A flat brushed motor turns the corner brush of a robot vacuum cleaner through two gear stages. This is the toothed part on the motor's shaft.

Datum: the free end of the shaft, measuring back toward the motor.
- The shaft is round, 2 mm across. Its last 4 mm are knurled and raised to 2.02 mm.
- The motor's boss begins at 6 mm.
- The mating nylon gear has module 0.5, 64 teeth, 20° and shift −0.3. Its shaft is 18.5 mm away, and its teeth lie from 0.25 to 2.75 mm.
- Stage ratio 6.4:1.
- 5,600 rpm, about 5 N mm when the brush jams.
- The part must never slip on the shaft, although hair will stall the brush often.
- 200,000 a year.

With no flat on the shaft, the grip comes from a press onto the knurl alone, and it has to last for years. A plastic pinion would creep under that constant hoop stress and loosen. Brass holds it, and free-cutting C360 is turned from bar and hobbed quickly.

The ratio calls for ten teeth of module 0.5. I shift them by +0.3 to reduce undercut and to match the mating gear. It also leaves a root radius of 2.03 mm, so about 1 mm of brass surrounds the bore. The bore is a plain 2 mm and the knurl supplies the 0.02 mm of interference.

The pinion is 4 mm long, the same as the knurl, so the whole knurl grips. It covers the mating teeth fully and ends 2 mm short of the motor's boss. The teeth themselves carry only about 2 N.

CAD program (CadQuery, mm):

```python
"""Pinion."""

import math
import cadquery as cq

SIDE_TRAIN = [(0.5, 64, 10, 0), (0.5, 64, 10, 180)]
SHIFT = 0.3
BACKLASH = 0.14
SIDE_MOTOR = (32, 19.5, 2, 6.2, 17, 2.5)
PINION_L = 4


def tan(degrees):
    return math.tan(math.radians(degrees))


def polar(r, degrees):
    return r * math.cos(math.radians(degrees)), r * math.sin(math.radians(degrees))


def teeth(module, count, shift=0.0):
    """Involute teeth of 20 degrees, the first on +x; each flank is an arc through two points of the involute and one at the root, which with ten teeth lies inside the base circle."""
    pitch = module * count / 2
    base, tip, root = pitch * math.cos(math.radians(20)), pitch + module * (1 + shift), pitch - module * (1.25 - shift)
    involute = lambda r: math.tan(a := math.acos(min(base / r, 1))) - a
    half = lambda r: math.degrees((math.pi / 2 + 2 * shift * tan(20) - BACKLASH / 2) / count + involute(pitch) - involute(r))
    radii, points = (root, (root + tip) / 2 + 0.1 * module, tip), []
    for k in range(count):
        points += [polar(r, 360 * k / count - half(r)) for r in radii] + [polar(r, 360 * k / count + half(r)) for r in radii[::-1]]
    outline = cq.Workplane("XY").moveTo(*points[0]).threePointArc(points[1], points[2])
    for k in range(3, len(points), 3):
        outline = outline.lineTo(*points[k]).threePointArc(points[k + 1], points[k + 2])
    return outline.close()


def pinion_teeth(stage):
    return teeth(stage[0], stage[2], SHIFT)


stage = SIDE_TRAIN[1]
d = SIDE_MOTOR[2]

result = (
    pinion_teeth(stage)
    .extrude(PINION_L)
    .faces(">Z")
    .workplane(origin=(0, 0, 0))
    .hole(d)
)
```
